The block hangs under a microscope's stage and passes the push of a lead screw to it, up to 31 N either way. From the screw's axis, the stage's underside lies 13 mm above, with two M3 screws coming down 18 apart, and a floor lies 13 below; the brass nut has a body 10.2 across and a flange 22 across with M3 threads on a 16 mm circle. Since the screw runs in fixed bearings, the nut must be able to find its own place, 0.5 mm each way, before it is tightened; at both ends of travel the block must also meet fixed stops, which begin 11.5 to one side of the axis and reach from the floor to 5 below the axis. The workshop builds 20 a year.

A plain block does it: 28 wide, 25 high and 10.4 thick, printed in PLA with the nut's bore upright so that it comes out round. It ends 1 mm above the floor.

The bore is 11.2 for a body of 10.2, and the nut's two screws pass through one slot 4 wide. Together they give the 0.5 mm of play each way; the flange then clamps flat on the face.

Half the width, 14, overlaps the stops by 2.5, while the flange's radius of 11 passes them. At 31 N the contact of 2.5 x 7 mm bears 1.8 MPa.

Two inserts in the top take the stage's screws. The push bends the block there by 31 x 13 = 403 N mm. With the insert holes taken out, 20 mm of width remain, and the stress is 403/(20 x 10.4²/6) = 1.1 MPa.

The part in build123d (millimetres):

```python
"""Y nut block. Origin: the screw's axis on the nut's flange; +y is up."""

from build123d import *

WALL = 2  # walls and decks of the hollow prints
LEAD_IN = 0.5
INSERT_D = 4
INSERT_HOLE = 7
BASE_H = 40
GUIDE_9 = dict(w=9, h=6.5, waist=7.4, pitch=20, sink=3.5, top=10, gap=2, wide=20, long=39.9, block=29.9, bx=16, by=15, deep=3, length=100)
SWITCH_SET = 1
HOUSING_BACK = 13
NUT_D = 10.2
NUT_PCD = 16
NUT_SEAT = 10.4
NUT_FLOAT = 0.5
Y_SEAT = 18
Y_SCREW_Z = BASE_H + WALL + HOUSING_BACK
NUT_BLOCK_W = 28
NUT_BLOCK_SCREW = 9
CARRIER_Z = BASE_H + Y_SEAT + GUIDE_9["top"]
CUT = Mode.SUBTRACT
UP = (0, 0, 1)
DOWN = (0, 0, -1)
FRONT = (1, 0, 0)
FAR = (0, 1, 0)
HANGING = (Align.CENTER, Align.CENTER, Align.MAX)


def facing(point, way, across=None):
    """A place at point whose z axis looks along way."""
    return Plane(origin=point, x_dir=across, z_dir=way).location


def block(x0, x1, y0, y1, z0, z1, mode=Mode.ADD):
    with Locations(((x0 + x1) / 2, (y0 + y1) / 2, (z0 + z1) / 2)):
        Box(abs(x1 - x0), abs(y1 - y0), abs(z1 - z0), mode=mode)


def bores(points, way, d, depth):
    """Holes that go in at points, on a face that looks along way."""
    with Locations(*[facing(p, way) for p in points]):
        Cylinder(d / 2, depth, align=HANGING, mode=CUT)


def slots(points, way, along, d, depth, length=2 * SWITCH_SET):
    """Holes drawn out along a direction."""
    with BuildSketch(*[Plane(origin=p, x_dir=along, z_dir=way) for p in points]) as sketch:
        SlotCenterToCenter(length, d)
    extrude(sketch.sketch, amount=-depth, mode=CUT)


def lead_in(points, way, d, size=LEAD_IN):
    with Locations(*[facing(p, way) for p in points]):
        Cone(d / 2, d / 2 + size, size, align=HANGING, mode=CUT)


top = CARRIER_Z - Y_SCREW_Z
with BuildPart() as nut_block:
    block(-NUT_BLOCK_W / 2, NUT_BLOCK_W / 2, 1 - HOUSING_BACK, top, 0, NUT_SEAT)
    bores([(0, 0, NUT_SEAT)], UP, NUT_D + 2 * NUT_FLOAT, NUT_SEAT)
    lead_in([(0, 0, 0)], DOWN, NUT_D + 2 * NUT_FLOAT)
    slots([(0, 0, NUT_SEAT)], UP, FRONT, 3 + 2 * NUT_FLOAT, NUT_SEAT, NUT_PCD)
    bores([(s * NUT_BLOCK_SCREW, top, NUT_SEAT / 2) for s in (-1, 1)], FAR, INSERT_D, INSERT_HOLE)

result = nut_block.part
```
